A quadcopter's camera deck floats on four hollow silicone bobbins. Each is buttoned through a 6.5 mm hole in the deck, and without help its soft flange can be pulled back out. Design what stops that: 8,000 a year.

Start from the top of the bobbin's flange, which is 10.4 mm across and 1 mm thick. A 4 mm bore runs down from there for 3.8 mm, through the flange, the 1.5 mm deck and the neck below it. Then it opens into a hollow bulb, about 8 mm wide at its middle and 6 mm high, which has to stay free to flex.

People will lift the craft by this deck. Its 500 g then hang on the four bobbins, 1.2 N each, and more when it is snatched up. It should go in from above by thumb, and stay in through vibration.

The flange slips out because it can fold inward, so the cure is to fill its bore. I mould a small plug in PA6, stiff against silicone and tough enough to be pushed in by thumb.

The stem is 4.24 mm across in the 4 mm bore, so it swells the neck against the deck's hole. It is 4.1 mm long, just more than the 3.8 mm of bore. Below it a barb, 5 mm across, opens out inside the bulb and catches there. The barb tapers to 3.6 mm at its tip, which starts it in the bore, and is only 1.3 mm long, so most of the bulb stays free.

A cap 9.6 mm across and 1.3 mm thick rests on the flange, stops the plug and gives the thumb a rounded face. A hole about 2 mm wide up the middle keeps the section thin for moulding.

CAD program (CadQuery, mm):

```python
"""Damper plug. Its stem swells the bobbin's neck, so that the deck can't pull off; its barb catches inside the bulb."""

import cadquery as cq

DAMPER_BORE = 4
PLUG_D, PLUG_H = 9.6, 1.3
PLUG_STEM, PLUG_BARB_D, PLUG_BARB = 4.1, 5, 1.3

plug = (
    cq.Workplane("XZ")
    .polyline([
        (0, PLUG_H),
        (PLUG_D / 2, PLUG_H),
        (PLUG_D / 2, 0),
        (DAMPER_BORE / 2 + 0.12, 0),
        (DAMPER_BORE / 2 + 0.12, -PLUG_STEM),
        (PLUG_BARB_D / 2, -PLUG_STEM),
        (DAMPER_BORE / 2 - 0.2, -PLUG_STEM - PLUG_BARB),
        (1, -PLUG_STEM - PLUG_BARB),
        (0.9, -0.2),
        (0, -0.2),
    ])
    .close()
    .revolve(360, (0, 0, 0), (0, 1, 0))
    .faces(">Z")
    .edges()
    .fillet(0.7)
)

result = plug
```
